This spindle carries an optical encoder's glass disc, so any wobble in it is a measuring error. Datum: the outer face of the upper bearing, z = 0, with z toward the circuit board.

Two ball bearings, 8 × 16 × 5, stand at z = -5 to 0 and -17 to -12, with inner rings 10.6 across and outer rings open to 11.1. They are preloaded by 20 N. A coupling hub with a 7.98 bore is pressed on from z = -17 down, and has 5.7 mm of depth for it.

The glass disc is 47 across and 1.1 thick with a 14 mm bore. Its underside belongs at z = 5.25, and it is pushed true to its tracks before its glue sets. A turn-counting magnet, 6 × 2.5, must end at z = 7, on the axis; its field has to reach a sensor on the board at z = 8. Speed is up to 3,000 r/min, and 3,000 are needed a year.

Spindle and disc flange are one piece, because a pressed-on flange would add its own wobble. The bearing seat is turned first and ground to 8.004, a light press fit. The part is then held on that ground seat while the disc's face, its pilot and the magnet's pocket are turned, so all of them run true to the bearings. Grinding the seat last could shift its axis away from theirs.

Stainless 303 cuts cleanly, doesn't rust, and is practically non-magnetic, so it doesn't draw the magnet's field away from the sensor.

A shoulder 10.4 across and 1.5 high bears on the inner ring only and clears the outer one. Above it the flange widens to 24, which gives the glass a glue ring 5 wide. The pilot is 13.6 across in the 14 mm bore. That leaves 0.2 all round for centring the disc. Below the bearings the seat runs on for 5.5, where the hub grips. The magnet's pocket is 6.1 across, with room for glue.

The model, in CadQuery:

```python
"""Encoder spindle. Spindle and disc flange in one; its shoulder lies on z = 0."""

import math
import cadquery as cq

SMALL_BEARING = (8, 16, 5, 10.6, 11.1)
BODY_L = 36
BODY_CHAMBER_L = 19
SPINDLE_PRESS, SPINDLE_GRIP, SPINDLE_SHOULDER_D, SPINDLE_SHOULDER_L, SPINDLE_FLANGE_D, SPINDLE_TOP = 0.004, 5.5, 10.4, 1.5, 24, 7  # seat 8 k5
CODE_BORE = 14
CODE_T = 1.1
CODE_PLAY = 0.2  # a side: the disc is pushed true to its tracks within 0.003 under a microscope, turning in its own bearings, before the glue is cured
TURN_MAGNET_D, TURN_MAGNET_L, GLUE_PLAY = 6, 2.5, 0.1
SENSOR, RETICLE, RETICLE_GAP = (7, 5, 0.9), (5.5, 3.5, 0.5), 0.25
STANDOFF_L = 8
CODE_Z = STANDOFF_L - SENSOR[2] - RETICLE[2] - RETICLE_GAP - CODE_T


def chamfered(points):
    """Breaks each corner that is given as (r, z, chamfer)."""
    out = []
    for k, (r, z, *size) in enumerate(points):
        if not size:
            out.append((r, z))
            continue
        for r1, z1, *_ in (points[k - 1], points[(k + 1) % len(points)]):
            share = size[0] / math.hypot(r1 - r, z1 - z)
            out.append((r + (r1 - r) * share, z + (z1 - z) * share))
    return out


SPINDLE_SEAT_R, SPINDLE_L = (SMALL_BEARING[0] + SPINDLE_PRESS) / 2, BODY_L - BODY_CHAMBER_L + SPINDLE_GRIP
SPINDLE_PROFILE = chamfered([
    (0, -SPINDLE_L), (SPINDLE_SEAT_R, -SPINDLE_L, 0.4), (SPINDLE_SEAT_R, 0), (SPINDLE_SHOULDER_D / 2, 0), (SPINDLE_SHOULDER_D / 2, SPINDLE_SHOULDER_L), (SPINDLE_FLANGE_D / 2, SPINDLE_SHOULDER_L),
    (SPINDLE_FLANGE_D / 2, CODE_Z), (CODE_BORE / 2 - CODE_PLAY, CODE_Z), (CODE_BORE / 2 - CODE_PLAY, SPINDLE_TOP, 0.3), (0, SPINDLE_TOP)])

spindle = (
    cq.Workplane("XZ")
    .polyline(SPINDLE_PROFILE)
    .close()
    .revolve(360, (0, 0, 0), (0, 1, 0))
    .faces(">Z")
    .workplane(origin=(0, 0, SPINDLE_TOP))
    .hole(TURN_MAGNET_D + GLUE_PLAY, TURN_MAGNET_L)
)

result = spindle
```
